This part ties a door drive to the rod that holds it. It is fixed for good to the flat back of a 108 mm long steel guide channel, level with the channel's underside. Datum is that back face and the channel's mid-length.

The rod's ball eye has a 10 mm bore and turns on a vertical axis 67 behind the face and 37.5 to the left. The rod pulls or pushes with up to 980 N, 17.5 mm above the channel's underside, at 60 degrees to the channel. Nothing may stick out underneath.

Two steel blocks stand on the part against the channel: one 14 deep and 12 wide, centred 48.5 to the left, the other 12 deep and 14 wide, centred 49.5 to the right. Two sensor feet need M4 threads 15.5 behind the face, 30.5 to the left and 22.5 to the right. Damp surroundings; 3,000 a year.

Nothing may show underneath, so the eye's bolt is a countersunk M10. Its head is 5 mm deep and I sink it 1 mm, which is why the plate is 8 thick: the cone meets the 10.5 bore 5.75 mm up, which leaves 2.25 mm of plain bore above it. The part is flat S235, laser-cut, then drilled, countersunk and tapped in a jig. Against the damp it is zinc-plated, after it has been welded to the channel.

A shelf along the channel's back carries both blocks and the M4 threads. From it an arm runs out at 45 degrees to the eye, which is 25 across. The rod pulls nearly square to that arm. At its root, 52 mm from the bolt, the arm is 23 wide: 950 N × 52 / 705 mm³ gives 70 MPa in the plane of the plate. The rod's height adds some twist, which 8 mm plate takes easily. The inner corners are rounded, so the load flows into the shelf without a notch.

The model, in CadQuery:

```python
"""Link arm. The channel's back face is at x = 19.5, its mid-length at y = 0 and its underside at z = 0; left is -y."""

from math import cos, radians, sin
import cadquery as cq

CHANNEL_D = 19.5
WINDOW_Y = 26.5
BLOCK_W = 12
BLOCK_L = 14
BLOCK_Y = 48.5
ARM_T, ARM_EYE_R, ARM_NOSE_Y, ARM_SHELF_X, ARM_HEADING = 8, 12.5, -56, 42, 135
M10_CLEAR = 10.5
LINK_AT = (86.5, -37.5)
LINK_BOLT_HEAD = 20
LINK_BOLT_SUNK = 1
FOOT_AT = -4
FOOT_HOLE = 15.5


def polar(radius, angle, centre=(0, 0)):
    return centre[0] + radius * cos(radians(angle)), centre[1] + radius * sin(radians(angle))


def round_corner(plate, x, y, radius):
    """Fillet the upright edge nearest to (x, y)."""
    nearest = cq.selectors.NearestToPointSelector((x, y, ARM_T / 2))
    return plate.edges("|Z").edges(nearest).fillet(radius)


def outline(corners):
    """A plate on a polygon of (x, y) or (x, y, corner radius)."""
    plate = cq.Workplane("XY").polyline([c[:2] for c in corners]).close().extrude(ARM_T)
    for x, y, radius in (c for c in corners if len(c) == 3):
        plate = round_corner(plate, x, y, radius)
    return plate


FOOT_SCREWS = [(CHANNEL_D + FOOT_HOLE, side * WINDOW_Y + FOOT_AT) for side in (-1, 1)]


def link_arm_plate():
    def along(length, aside):
        return polar(aside, ARM_HEADING - 90, polar(length, ARM_HEADING, LINK_AT))

    nose_x, end_y = CHANNEL_D + BLOCK_L, BLOCK_Y - BLOCK_W / 2 + BLOCK_L
    # shelf, arm and eye
    plate = outline([(CHANNEL_D, ARM_NOSE_Y), (nose_x, ARM_NOSE_Y, 1.5), (nose_x, -42, 4), (ARM_SHELF_X, -34, 4), (ARM_SHELF_X, -8, 5),
                     along(0, -7), along(0, ARM_EYE_R), (*along(72, ARM_EYE_R), 20), (ARM_SHELF_X, 36, 10), (CHANNEL_D + BLOCK_W, end_y, 2), (CHANNEL_D, end_y)])
    eye = cq.Workplane("XY").moveTo(*LINK_AT).circle(ARM_EYE_R).extrude(ARM_T)
    return round_corner(plate.union(eye), *along(10, -7), 4)


arm = (
    link_arm_plate()
    .faces(">Z").workplane(origin=(0, 0, 0))
    .pushPoints(FOOT_SCREWS).hole(4)  # M4
    .faces("<Z").workplane(origin=(*LINK_AT, 0))
    .cskHole(M10_CLEAR, LINK_BOLT_HEAD + 2 * LINK_BOLT_SUNK, 90)
)

result = arm
```
